Small motors drive our drone's rotors through a right-angle gear pair. Design the motor's gear; 400,000 a year.

Distances are from the motor's front face, along its axis. The shaft is 1.0 mm across, knurled, and ends at 6.8 mm. The mating crown gear is acetal, with 28 teeth of module 0.3 and 20° pressure angle. Its axis crosses ours at 9.9 mm. Its teeth occupy 5.15 to 5.85 mm, with tips 1.24 mm and roots 1.92 mm from our axis. Its hub begins at 8.3 mm. Behind the teeth there is room from 3.4 mm on, to a radius of 2.2 mm.

The rotor must turn 3.1 times slower than the motor. The motor runs at up to 51,000 rpm with 0.9 mN m, and gives 2 mN m on starting. The pair is greased once, for life. The gear goes on with a hand press.

28 / 3.1 gives nine teeth, on a pitch circle of 2.7 mm. At full throttle the teeth carry 0.9 / 1.35 = 0.67 N, and 1.5 N on starting, which moulded nylon can take. PA6 also runs quietly against acetal.

With so few teeth the roots would be thin, so the profile is shifted outward by 0.35 of the module. The tips then reach 1.72 mm from the axis, 0.2 mm short of the crown's roots. The root circle, 2.1 mm across, leaves over 0.5 mm of nylon round the bore.

The bore is 0.97 mm, a 0.03 mm press on the knurled shaft, with a countersink to start it. The gear is pressed on flush with the shaft's end, by a flat punch that stops on the shaft. The teeth, 2.6 mm long, then reach from 4.2 to 6.8 mm, well past both ends of the crown's 0.7 mm, and the collar behind them starts at 3.5 mm. A gear left 0.5 mm proud still runs clear, but toward the motor only 0.1 mm is free, so it mustn't go deeper than flush.

A 3.6 mm collar, 0.7 mm thick, backs the teeth, lengthens the grip and gives the mould's gate a place away from them.

The part in FreeCAD (millimetres):

```python
"""Pinion. z = 0 is where the teeth meet the collar, 4.2 mm from the motor's front face; +z points away from the motor."""

import math
import FreeCAD as App
import Part
from FreeCAD import Vector

MOTOR_SHAFT_D = 1.0
MODULE = 0.3
PINION_TEETH = 9
SHIFT = 0.35
PINION_L = 2.6
COLLAR_D = 3.6
COLLAR_L = 0.7
PINION_ROOT_R = 1.05
PINION_PRESS = 0.03
SIDES = (1, -1)


def polar(radius, angle):
    return Vector(radius * math.cos(math.radians(angle)), radius * math.sin(math.radians(angle)), 0)


def pinion_half_angle(radius):
    """Half the angle, in radians, that an involute tooth of the pinion takes at this radius."""
    pressure, pitch = math.radians(20), MODULE * PINION_TEETH / 2
    local = math.acos(min(1.0, pitch * math.cos(pressure) / radius))
    return (math.pi / 2 + 2 * SHIFT * math.tan(pressure)) / PINION_TEETH + math.tan(pressure) - pressure - math.tan(local) + local


def spline(points):
    curve = Part.BSplineCurve()
    curve.interpolate(points)
    return curve.toShape()


pitch = MODULE * PINION_TEETH / 2
base, tip = pitch * math.cos(math.radians(20)), pitch + MODULE * (SHIFT + 0.9)
radii = [base + (tip - base) * k / 4 for k in range(5)]
flanks = [[polar(r, s * math.degrees(pinion_half_angle(r))) for r in radii] for s in SIDES]

# One tooth and the root arc that leads to the next tooth
step = 360 / PINION_TEETH
root_angle = math.degrees(pinion_half_angle(base))
root_start, root_end = polar(PINION_ROOT_R, root_angle), polar(PINION_ROOT_R, step - root_angle)
tooth = [
    Part.makeLine(polar(PINION_ROOT_R, -root_angle), flanks[1][0]),
    spline(flanks[1]),
    Part.makeLine(flanks[1][-1], flanks[0][-1]),
    spline(flanks[0][::-1]),
    Part.makeLine(flanks[0][0], root_start),
    Part.Arc(root_start, polar(PINION_ROOT_R, step / 2), root_end).toShape(),
]
outline = [edge.rotated(Vector(0, 0, 0), Vector(0, 0, 1), i * step) for i in range(PINION_TEETH) for edge in tooth]
pinion = Part.Face(Part.Wire(outline)).extrude(Vector(0, 0, PINION_L))

# A collar backs the teeth
collar = Part.makeCylinder(COLLAR_D / 2, COLLAR_L, Vector(0, 0, -COLLAR_L))
pinion = pinion.fuse(collar).removeSplitter()

# Countersunk bore for the motor shaft
bore = Part.makeCylinder((MOTOR_SHAFT_D - PINION_PRESS) / 2, COLLAR_L + PINION_L, Vector(0, 0, -COLLAR_L))
sink_r = MOTOR_SHAFT_D / 2 + 0.15
sink = Part.makeCone(sink_r, 0, sink_r / math.tan(math.radians(82 / 2)), Vector(0, 0, -COLLAR_L))

result = pinion.cut(bore).cut(sink)
Part.show(result)
```
